We need the core of a brake disc for a robot joint. It turns with the motor at up to 3,000 rpm and is clamped between two flat steel faces when the power goes off.
- Linings: one bonded on each face, 51 inside, 69 outside, 0.5 thick, with a 0.05 bond line under each. Core and linings together must measure 2.6, because that sets the brake's gap.
- Hub: steel, square, 42.5 across flats, corners turned to 46. The disc slides 0.2 along it and carries up to 2.9 N m in both directions.
- Fitting: the disc goes on from the rear, front face first, and must first pass over a bearing 42 across.
- Outside: four fixed spacers, 5 across, stand on a 75 circle.
- The disc is the part that gets replaced, so it must come off by hand. 1,000 a year, plus spares.

Thickness matters most: 2.6 less two linings and two bond lines leaves 1.5. Rolled sheet isn't close enough for a 0.2 brake gap, so the core is taped to a plate and faced on both sides.

7075 is light, which spares the motor inertia, and strong at the thin edges that push on the hub. Hard anodising protects those edges from the steel. Half of its 0.05 film grows outward, 0.025 on each face, so the core is faced to 1.45 and the hole cut 42.7 square. The program gives the sizes after anodising.

The hole is 42.65 square. That slides on the 42.5 hub and passes the 42 bearing. The play lets the disc turn about 0.5° either way on the hub. The hole's corners have a 12 radius, which clears the hub's 46 corners and keeps the hole inside the linings' 51 bore, so both linings are backed all round.

The outside is 69.2, just beyond the linings and 0.4 short of the spacers. The hole's front edge has a 0.3 chamfer, since that face meets the hub first.

CAD program (CadQuery, mm):

```python
"""Friction disc."""

import cadquery as cq

SEAM = 0.3
DISC_T = 1.5
DISC_D, DISC_PLAY, DISC_CORNER = 69.2, 0.15, 12
HUB_FLATS = 42.5


def disc_hole():
    return (
        cq.Workplane("XY")
        .rect(HUB_FLATS + DISC_PLAY, HUB_FLATS + DISC_PLAY)
        .extrude(DISC_T)
        .edges("|Z")
        .fillet(DISC_CORNER)
        .rotate((0, 0, 0), (0, 0, 1), 45)
    )


disc = (
    cq.Workplane("XY")
    .circle(DISC_D / 2)
    .extrude(DISC_T)
    .cut(disc_hole())
)
# the short edges underneath are those of the hole
disc = (
    disc.faces("<Z")
    .edges()
    .filter(lambda e: e.Length() < HUB_FLATS)
    .chamfer(SEAM)
)

result = disc
```
